To change a meter without cutting off the house, crews push a jumper clip onto a live tab from the front. This tab serves the upper left contact. Datum: the midpoint between two M5 screws, 12.5 mm apart vertically, in a horizontal bar 25 wide. The meter's axis is 21 to the right and 38.2 below; its flange, 176 across, begins 45.7 in front of the bar. The contact stands 15.5 to the left and 2.5 below, 15 wide and 20 high. The steel side of the box is 77.5 to the left, and 8 mm of air must remain. The clip grips a flat tab 10 to 20 wide and 4 to 6 thick, needs 12 mm of bare tip and must pass 10 outside the flange. It is pushed on with 100 N and carries 200 A for minutes. Annual need: 60,000.

The tab has to start beside the contact and end outside the flange, so the horn goes up from its screws, turns left over the contact and stands up at its end. It is blanked from 5 mm copper, 12 mm wide, and tinned; only the tip is bent.

The arm is 61 mm long and rises at 6.5 degrees. That puts the tip 12.7 mm outside the flange and 13.7 mm from the steel side. The tip is 40 mm high, with about 30 mm straight for the clip. The turn's inside radius of 12 mm passes the contact's corner.

A push of 100 N at the tip mostly twists the root: 100 x 60.6 = 6.1 N m, about 79 MPa of shear in 12 x 5 mm. With 34 MPa of bending this equals some 140 MPa, close to the 150 I allow in half-hard copper. The current, 200 / 60 = 3.3 A/mm², is brief.

CAD program (OpenSCAD, mm):

```openscad
// Left horn, lying on its back: x to the right, y up the wall, z to the front.
// The origin is midway between the screws, on the bar's front face.

$fn = 96;

M5_CLEAR = 5.5;
HORN_W = 12;
HORN_R = 12;
HORN_SCREW_Y = [-6.25, 6.25];
HORN_FOOT = [14, 26.5, 3];
HORN_KNEE = 22.5;
HORN_RISE = 6.5;
HORN_T = 5;
HORN_H = 40;
LEFT_REACH = 61;
eps = 0.01;

function normal(heading) = [-sin(heading), cos(heading)];

// Section of a strip t thick along a centre line of three points, with a bend of inside radius r.
module bent(path, t, r) {
    u = (path[1] - path[0]) / norm(path[1] - path[0]);
    v = (path[2] - path[1]) / norm(path[2] - path[1]);
    heading = atan2(u.y, u.x);
    turn = atan2(cross(u, v), u * v);
    radius = r + t / 2;
    side = sign(turn);
    centre = path[1] - u * radius * tan(abs(turn) / 2) + side * radius * normal(heading);
    steps = ceil($fn * abs(turn) / 360);

    polygon(concat(
        [path[0] + t / 2 * normal(heading)],
        [for (i = [0 : steps])
            centre + (t / 2 - side * radius) * normal(heading + turn * i / steps)],
        [path[2] + t / 2 * normal(heading + turn)],
        [path[2] - t / 2 * normal(heading + turn)],
        [for (i = [steps : -1 : 0])
            centre + (-t / 2 - side * radius) * normal(heading + turn * i / steps)],
        [path[0] - t / 2 * normal(heading)]
    ));
}

// A line horn's foot, and so much of its arm.
module horn_plate(length) {
    difference() {
        union() {
            bent([[0, 0], [0, HORN_KNEE],
                  [length * cos(HORN_RISE), HORN_KNEE + length * sin(HORN_RISE)]],
                 HORN_W, HORN_R);
            offset(r = HORN_FOOT[2])
                square([HORN_FOOT[0] - 2 * HORN_FOOT[2], HORN_FOOT[1] - 2 * HORN_FOOT[2]],
                       center = true);
        }
        for (y = HORN_SCREW_Y)
            translate([0, y])
                circle(d = M5_CLEAR);
    }
}

// The tip's broad face, seen along the arm, with the corners of its free end rounded.
module tip_outline() {
    hull() {
        translate([-HORN_W / 2, -eps])
            square([HORN_W, HORN_H / 2]);
        for (side = [-1, 1])
            translate([side * (HORN_W / 2 - HORN_FOOT[2]), HORN_H - HORN_FOOT[2]])
                circle(r = HORN_FOOT[2]);
    }
}

// The bypass jumper is pushed onto its upright tip from the front.
module horn(reach) {
    root = reach - 2 * HORN_T;

    linear_extrude(HORN_T)
        horn_plate(root);

    translate([0, HORN_KNEE, 0])
        rotate([0, 0, HORN_RISE])
            intersection() {
                rotate([90, 0, 0])
                    linear_extrude(HORN_W + 2 * eps, center = true)
                        bent([[root - eps, HORN_T / 2], [reach, HORN_T / 2], [reach, HORN_H + eps]],
                             HORN_T, HORN_T);
                rotate([90, 0, 90])
                    linear_extrude(reach + HORN_T)
                        tip_outline();
            }
}

mirror([1, 0, 0])
    horn(LEFT_REACH);
```
